In a vial crimper's head this part closes four rocking jaws and then presses an aluminium cap, 20.4 mm across, onto their lips, with 1,319 N at most and 30 times a minute. Heights count from the ledge the jaws rock on: their heels, at 13.5 to 15 mm, lie on a 15.9 mm circle when open and must be spread to 21 mm and held there, and below the ledge the shut jaws leave a 21 mm bore; a bush of 12 mm bore runs from 25 to 40 mm, its housing's underside at 25 is the upper stop, and a spring 36 mm long stands on 40 under a washer 2.5 thick with a 13 mm hole. A ram pushes on the top end at 82 mm, the pressing face starts 5.5 mm below the ledge, the stroke is 9 mm, and 500 are needed a year.

One turned piece does both jobs in sequence, by its profile. At rest a 15.8 mm waist stands level with the heels, so the jaws can stay open. As the plunger descends, a cone 4 mm long spreads them. A cylindrical land of 20.96 mm follows and holds them shut: the cap's load can push back on a cone, but not on a cylinder. The land arrives after 4.5 mm, so half the stroke remains for pressing.

The lower body is also 20.96 mm, for 0.04 mm clearance in the shut jaws. From pressing face to shoulder the body is 30.5 mm long, and the shoulder meets the upper stop. The shank is 11.96 mm in the bush, with a groove for an E-clip that holds washer and spring. The groove's 9 mm core is the weakest section: 1,319 / 63.6 = 21 MPa.

Wear matters more than strength, so I turn 420 stainless with grinding stock, harden it and grind the running faces.

CAD program (OpenSCAD, mm):

```openscad
// Plunger, upright. z = 0 is its pressing face, at rest 5.5 mm below the ledge that the jaws rock on.

$fn = 96;

RUN = 0.04;  // running clearance, taken off the plunger's diameters
CARRIAGE_T = 40;
BLOCK_H = 48;
HEAD_PLATE_T = 10;
RAM_GAP = 11;
RECESS_L = 30;
WEB_T = 16;
CAP_D = 21;
PLUNGER_D = CAP_D - RUN;
PLUNGER_BODY = 30.5;
WAIST_D = 15.8;
WAIST_Z = 12;
CONE_Z = 21;
CONE_L = 4;
SHANK_D = 12;
PLUNGER_TAIL = 3.5;
E_CLIP = [9, 18.5, 1.1];
CARRIAGE_Z = 211;
PLATE_Z = CARRIAGE_Z + CARRIAGE_T;
BLOCK_Z = PLATE_Z - BLOCK_H;
HEAD_Z = BLOCK_Z - 55;
FLANGE_Z = HEAD_Z + HEAD_PLATE_T;
RAM_Z = FLANGE_Z + RAM_GAP;
PLUNGER_Z = FLANGE_Z - WEB_T - PLUNGER_BODY;
CLIP_Z = RAM_Z + RECESS_L - PLUNGER_TAIL;
PLUNGER_L = RAM_Z + RECESS_L - PLUNGER_Z;

// Half section from (diameter, z) corners.
module section(corners) {
    polygon([for (c = corners) [c[0] / 2, c[1]]]);
}

// Half section of a groove down to diameter d.
module groove(d, z0, z1) {
    section([[d, z0], [2 * d, z0], [2 * d, z1], [d, z1]]);
}

// Upper end of a diameter, chamfered.
function barrel_end(d, z1, edge = 0.5) = [[d, z1 - edge], [d - 2 * edge, z1]];

PLUNGER_CAM = [
    [PLUNGER_D - 1, 0], [PLUNGER_D, 0.5], [PLUNGER_D, WAIST_Z],
    [WAIST_D, WAIST_Z + CONE_L], [WAIST_D, CONE_Z],
    [PLUNGER_D, CONE_Z + CONE_L], [PLUNGER_D, PLUNGER_BODY]
];
PLUNGER_SHANK = concat([[SHANK_D - RUN, PLUNGER_BODY]], barrel_end(SHANK_D - RUN, PLUNGER_L));
SHANK_RELIEF = [SHANK_D - 0.6, PLUNGER_BODY, PLUNGER_BODY + 2];
CLIP_GROOVE = [E_CLIP[0], CLIP_Z - PLUNGER_Z - 0.05, CLIP_Z - PLUNGER_Z + E_CLIP[2]];

module plunger() {
    rotate_extrude()
        difference() {
            section(concat([[0, 0]], PLUNGER_CAM, PLUNGER_SHANK, [[0, PLUNGER_L]]));
            groove(SHANK_RELIEF[0], SHANK_RELIEF[1], SHANK_RELIEF[2]);
            groove(CLIP_GROOVE[0], CLIP_GROOVE[1], CLIP_GROOVE[2]);
        }
}

plunger();
```
